- Brings the arc's current to a tungsten electrode: several kV to strike the arc, then some 15 mA at under 1 kV, in pulses of about a second.
- Datum: the electrode's axis. The electrode is a 2 mm rod that lies across the contact and is pressed down on it; the contact also sets its height.
- The plastic holder has a 4.2 mm pocket with its floor 2 mm below the axis. From there a 2.97 mm hole runs down another 2.5 mm.
- Below the hole, a 3.6 mm shaft brings up a high-voltage lead, 1.4 mm thick over its insulation. The joint is potted later.
- Electrodes are changed by hand every few thousand joints; the contact stays.
- 6,000 a year.

It has to conduct, take solder and hold a height, all in a few millimetres. Free-cutting brass C360 does this and turns quickly from bar.

The head is 4 mm across and 1 mm thick. Resting on the pocket's floor, its top is 1 mm below the axis, exactly where the underside of a 2 mm rod lies. The shank is 3 mm in diameter and 2.5 mm long, 0.03 mm over the hole, so it presses in and stays when the electrode is changed. A chamfer at its end starts it straight.

The lead's bare strands enter a cup drilled 1.2 mm wide and 2 mm deep in the shank's end. That leaves 1.5 mm of solid brass under the electrode.

CAD program (CadQuery, mm):

```python
"""Contact. z = 0 is the underside of its head, on the pocket's floor, 2 mm below the electrode's axis; z points up."""

import cadquery as cq

CONTACT_D = 3
CONTACT_HEAD = 4
CONTACT_L = 2.5
CONTACT_CUP = (1.2, 2)

r, head = CONTACT_D / 2, CONTACT_HEAD / 2
body = (
    cq.Workplane("XZ")
    .polyline([(0, -CONTACT_L), (r - 0.3, -CONTACT_L), (r, 0.5 - CONTACT_L), (r, 0), (head, 0), (head, 1), (0, 1)])
    .close()
    .revolve(360, (0, 0, 0), (0, 1, 0))
)

# solder cup
d, depth = CONTACT_CUP
cup = (
    cq.Workplane("XZ", origin=(0, 0, -CONTACT_L))
    .polyline([(0, -0.5), (d / 2, -0.5), (d / 2, depth - 0.6 * d / 2), (0, depth)])
    .close()
    .revolve(360, (0, 0, 0), (0, 1, 0))
)

result = body.cut(cup)
```
